If the wire of a subsea saw breaks, a spring throws the tension arm round. This piece catches the arm before metal meets metal. It sits on a round post, 30 mm in diameter and 43 high, on the saw's frame. With the post's axis and foot as datum, the arm's edge is 20 mm thick, starts 25 above the foot, and should first touch 50 from the axis. About 20 mm further on, a hard stop ends its travel. When the arm touches, the spring has put 31 J into it if the wire broke at working tension, and 98 J if the wire had first drawn the arm down to the other end of its travel. On the way to the hard stop the spring adds another 27 J. Four saws are built a year; they work in sea water.

To stop 31 J over some 12 mm takes a mean force of about 2.6 kN, plus what the spring still pushes. A soft ring does this with no moving parts, and needs no resetting after a break.

I use a polyether polyurethane of 90 Shore A, which stands sea water, as the polyester kind does not, and returns to shape. The arm must touch 50 mm from the axis, so the ring is 100 mm across. On the 30 mm post that leaves a wall of 35 mm, enough to be squeezed by 20 before the hard stop. The 12 mm is an estimate and has to be tried on the first saw.

The worst break sets the hardness. The arm's 98 J and the spring's 27 J make 125 J, and squeezed by 20 mm a ring of 80 Shore A takes only some 60 to 100 J, so the arm would still strike the hard stop. At 90 Shore A, about twice as stiff, it takes some 120 to 200 J; the low end is still just short, so the worst break too has to be tried on the first saw.

The push then peaks near 18 kN, 34 mm above the post's foot. On a plain 30 mm post that would stretch an M12 screw. Even with an M16, those 610 N m would bend the post at its foot, round the screw's hole, with some 260 MPa, and its stainless steel 316 yields at about 205. So I ask the post's designer for an M16, with its thread in the saw's frame, and for a foot 60 mm across and 20 high, still 5 below the arm, above which the bending is only some 110 MPa. The ring has a recess of that size, which goes over the foot.

The ring is 43 mm high, as the post is, and meets 18 of the arm's 20 mm. Being round, it has no direction, but it has a right way up: the recess goes down over the post's foot, and the other way up the ring stands 20 mm too high. It is turned from cast tube, since four a year pay for no mould, and bonded to its post.

The model, in OpenSCAD:

```openscad
// Tension buffer. Cast polyurethane of 90 Shore A, bonded to its post

$fn = 180;

TENSION_STOP = [30, 43];
BUFFER_D = 100;
STOP_FOOT = [60, 20];  // the post's wider foot, which the ring goes over: its diameter and height
eps = 0.01;

// The half section (radius, z) of a round piece.
module disc_profile(d, bore, t) {
    polygon([
        [bore / 2, t],
        [d / 2 - 0.5, t],
        [d / 2, t - 0.5],
        [d / 2, 0],
        [bore / 2, 0]
    ]);
}

difference() {
    rotate_extrude()
        disc_profile(BUFFER_D, TENSION_STOP[0], TENSION_STOP[1]);
    translate([0, 0, -eps])
        cylinder(d = STOP_FOOT[0], h = STOP_FOOT[1] + eps);
}
```
